A toy robot has two glowing eyes behind one curved visor. This piece keeps each lamp's light in its own eye and ties the face together. Datum: midway between the lamps, on the front face of their circuit board; mm, forward toward the visor.

- Lamps: 17.7 left and right, flange 3.8 across, 5.2 long. Solder joints stand proud of the board 2.7 and 5.1 inward of the right lamp, 2.6 below it.
- Eyes: ellipses 13.8 wide, 16.2 high, before the lamps. The diffuser's back is a sphere of 82.2 radius, centred 67.7 behind and 6.7 below the datum.
- Visor bosses: 5 left and right, ending 1.5 forward; 2.6 screws come through the board.
- Face frame: its back lies about 5 forward, from 36.7 sideways outward. The screws must clamp it.
- Head ribs: a slot, 0.15 behind to 1.65 forward, from 13.2 below downward, 20.4 wide; one rib 1.65 forward, from 17.3 above upward, 12 wide.

100,000 a year.

Everything hangs on one flat plate, 1.5 mm thick, which fills the space between board and visor bosses. White ABS reflects the lamps' light inside the wells, and the whole piece moulds in one shot.

Two elliptical tubes stand on the plate, one round each lamp. Inside they match the eyes, 13.8 × 16.2 mm, and widen slightly forward for release. Their walls taper from about 1.4 to 1.2 mm. They are about 11 mm long and end on a sphere 0.03 mm behind the diffuser, so almost no light crosses from eye to eye.

The lamps come through holes of 4.2 mm. A slot inside the right well gives room for the solder joints.

Two props near the plate's ends reach forward to the back of the face frame, which the two screws clamp between props and visor. For this the props are 0.2 mm longer than the room they have. If they ended even 0.02 mm short of the frame, the plate would land on the visor bosses first and the frame would stay loose. So the props touch first, and the plate, bending slightly, presses the frame against the visor. The bend draws the outer edges of the wells back from the diffuser by about 0.1 mm at most; the inner edges, between the eyes, hardly move.

The plate's outline has a tongue at the bottom and one at the top, which the head's ribs hold.

The model, in CadQuery:

```python
"""Light baffle. The brief's datum lies at (0, -17, 99.2) here; forward is -y, up is +z, and left is +x."""

from math import radians, tan
import cadquery as cq

FINE_DRAFT = 0.7  # on ribs, bosses and bores
COVE = 0.7
VISOR_R, VISOR_CENTRE, VISOR_WALL = 85, (0, 50.7, 92.5), 1.6
LEDGE = VISOR_WALL + 1.5  # depth of the back of the visor's seat
LENS_BACK = VISOR_WALL + 1.2
PROP_SPRING = 0.18  # the props reach so far past the face frame's back, 0.2 along the screws; the plate's ends bend back and clamp it
EYE_X = 17.7
EYE_Z = 99.2
EYE_SIZE = (13.8, 16.2)
BIG = (2.6, 8, 2.05, 2.9, 5.2)
BAFFLE = [(10, 80.4), (10, 86), (14, 88.6), (27, 88.6), (38.3, 94), (38.3, 99.4), (27, 109.8), (12, 109.8), (6, 118.4)]  # half of its outline: x, z
BAFFLE_Y = (-18.5, -17)
VISOR_BOSSES = (-5, 5)
EYE_PADS = [(-15, -2.6), (-12.6, -2.6)]


def ball(grow=0):
    """The visor's sphere, with its poles and seam out of the way."""
    return cq.Workplane(cq.Plane(origin=VISOR_CENTRE, xDir=(0, 1, 0), normal=(0, 0, 1))).sphere(VISOR_R + grow)


front, back = BAFFLE_Y


def oval(x, grow, flare):
    """A drafted oval plug around an eye, from the plate's front forward."""
    a, b = EYE_SIZE[0] / 2 + grow, EYE_SIZE[1] / 2 + grow
    return (
        cq.Workplane("XZ", origin=(x, front, EYE_Z))
        .ellipse(a + flare, b + flare)
        .workplane(offset=front + 34)
        .ellipse(a, b)
        .loft(ruled=True)
    )


def well(x):
    """The tube around one eye."""
    return oval(x, 1.2, 0.2).cut(oval(x, 0.15, -0.2))


wells = well(EYE_X).union(well(-EYE_X)).intersect(ball(-LENS_BACK - 0.03))

prop_length = front + 0.5 + 26
prop_draft = 2 * prop_length * tan(radians(FINE_DRAFT))
prop_x, prop_z = (36.8 + 38.1) / 2, (94.6 + 98.8) / 2
props = (
    cq.Workplane("XZ", origin=(0, front + 0.5, 0))
    .pushPoints([(prop_x, prop_z), (-prop_x, prop_z)])
    .rect(38.1 - 36.8 + prop_draft, 98.8 - 94.6 + prop_draft)
    .extrude(prop_length, taper=FINE_DRAFT)
    .intersect(ball(-LEDGE + PROP_SPRING))
)

baffle = (
    cq.Workplane("XZ", origin=(0, back, 0))
    .polyline(BAFFLE + [(-x, z) for x, z in BAFFLE[::-1]])
    .close()
    .pushPoints([(EYE_X, EYE_Z), (-EYE_X, EYE_Z)])
    .circle(2.1)
    .pushPoints([(x, EYE_Z) for x in VISOR_BOSSES])
    .circle(BIG[3] / 2)
    .extrude(back - front)
    .union(wells)
)
baffle = (
    baffle.edges()
    .filter(lambda e: e.geomType() not in ("LINE", "CIRCLE") and abs(e.Center().y - front) < 0.001)
    .fillet(COVE)
    .union(props)
)

# room for the solder joints of the board's lead
slot_length = EYE_X + EYE_PADS[1][0] + 1.1
slot = (
    cq.Workplane("XZ", origin=(-EYE_X + slot_length / 2, back, EYE_Z + EYE_PADS[0][1]))
    .slot2D(slot_length, 2.2)
    .extrude(back - front + COVE)
)

result = baffle.cut(slot)
```
